This bar carries the head of a laboratory evaporator and lets it be set up to 100 mm higher by hand; the loaded head weighs 70 N and acts up to 125 mm in front of the bar's mid-plane. Heights are from the head's tilt axis with the bar down: a chamber of 45.5 × 15.5 mm guides it from -67 to -265.5 mm, with a 3 mm rubber buffer on its floor, and a 3.5 mm shoe goes under the bar on two M4 screws 28 mm apart. In front stand three legs tapped M5, on a 33 mm radius about the axis at 65°, 115° and 245°, while a cover lies flat on the back, held by M4 screws at +10 and -14 mm. An M4 earth screw goes into the top, and an M4 screw with a 7.6 mm head must stop the bar at full height: the head runs in a 10 mm slot down the middle of the chamber's front, and meets the underside of a cap, which lies on the chamber's upper edge and lets the bar through an opening of 45.25 × 15.25 mm. We need 2,000 a year.

The bar must slide freely, stay stiff and take screws from four sides. Flat aluminium 6063-T6, 45 × 15 mm, leaves 0.25 mm a side in the chamber and 0.125 mm in the cap, and only needs sawing, drilling, countersinking and tapping. That holds at the nominal size only: extruded bar is commonly sold up to 0.3 or 0.4 mm over width, and at 45.3 mm it jams in the cap's 45.25 mm. It must therefore be ordered with no plus tolerance on width and thickness.

It is 297 mm long, from 38 mm above the tilt axis to 259 mm below it, where shoe and buffer fill the rest of the chamber. Raised by 100 mm, 92 mm of it is still inside. The head bends it with 70 N × 125 mm = 8.75 N·m. Across a 4 mm screw hole the section modulus is 41 × 15² / 6 = 1,540 mm³, so the stress is about 6 MPa.

The three leg holes are 5.5 mm and countersunk from behind, because the cover lies flat there. The stop screw's hole is 170.8 mm below the axis: its head's upper edge is then at -167 mm and meets the cap after 100 mm. Two M4 holes in the lower end take the shoe, and one in the top the earth screw.

The model, in FreeCAD:

```python
"""Slide, with the bar down. Z runs up from the bench, and the head's tilt axis lies at PIVOT_Z; the front faces -Y."""

import FreeCAD as App
import Part
from FreeCAD import Vector
from math import cos, radians, sin

PIVOT_Z = 298
EXTEND = 100
SLEEVE_Z = 32.5
SLEEVE_TOP = 231
BUFFER_H = 3
SHOE_T = 3.5
SHOE_SCREWS = (-14, 14)
SLIDE_W, SLIDE_T, SLIDE_FRONT, SLIDE_Z, SLIDE_TOP = 45, 15, 5.2, SLEEVE_Z + BUFFER_H + SHOE_T, 336
SLIDE_BACK = SLIDE_FRONT + SLIDE_T
SLIDE_STOP = SLEEVE_TOP - EXTEND - 3.8
BACK_SCREWS = (-14, 10)
LEG_R = 33
LEG_ANGLE = 65
LEGS = [(LEG_R * cos(radians(a)), LEG_R * sin(radians(a))) for a in (LEG_ANGLE, 180 - LEG_ANGLE, 180 + LEG_ANGLE)]
FLIP = App.Placement(Vector(0, 0, 0), App.Rotation(Vector(1, 0, 0), 180))
HEAD = App.Placement(Vector(0, 0, PIVOT_Z), App.Rotation(Vector(1, 0, 0), 90))


def rounds(places, d, z0, z1, at):
    """Holes from z0 to z1, d across."""
    return [Part.makeCylinder(d / 2, abs(z1 - z0), Vector(x, y, z0), Vector(0, 0, z1 - z0)).transformed(at.toMatrix())
            for x, y in places]


def sunk(places, d, at):
    """Countersinks for ISO 10642 screws, into the face z = 0 from above."""
    return [Part.makeCone(1.12 * d, d / 2, 0.62 * d, Vector(x, y, 0), Vector(0, 0, -1)).transformed(at.toMatrix())
            for x, y in places]


SLIDE_Y = SLIDE_FRONT + SLIDE_T / 2
EARTH = App.Placement(Vector(0, SLIDE_Y, SLIDE_TOP), App.Rotation())
SHOE = App.Placement(Vector(0, SLIDE_Y, SLIDE_Z - SHOE_T), App.Rotation())

slide = Part.makeBox(SLIDE_W, SLIDE_T, SLIDE_TOP - SLIDE_Z, Vector(-SLIDE_W / 2, SLIDE_FRONT, SLIDE_Z))
slide = slide.makeFillet(0.5, [e for e in slide.Edges if abs(e.Length - (SLIDE_TOP - SLIDE_Z)) < 1e-6])

holes = rounds([(0, y) for y in (SLIDE_STOP - PIVOT_Z, *BACK_SCREWS)], 4, -SLIDE_BACK, -SLIDE_FRONT, HEAD)
holes += rounds([(x, 0) for x in SHOE_SCREWS], 4, SHOE_T, SHOE_T + 11, SHOE)
holes += rounds([(0, 0)], 4, 0, -10, EARTH)
holes += rounds(LEGS, 5.5, -SLIDE_BACK, -SLIDE_FRONT, HEAD)
slide = slide.cut(holes)

BACK = HEAD * App.Placement(Vector(0, 0, -SLIDE_BACK), App.Rotation()) * FLIP
slide = slide.cut(sunk([(x, -y) for x, y in LEGS], 5, BACK))

result = slide
Part.show(result)
```
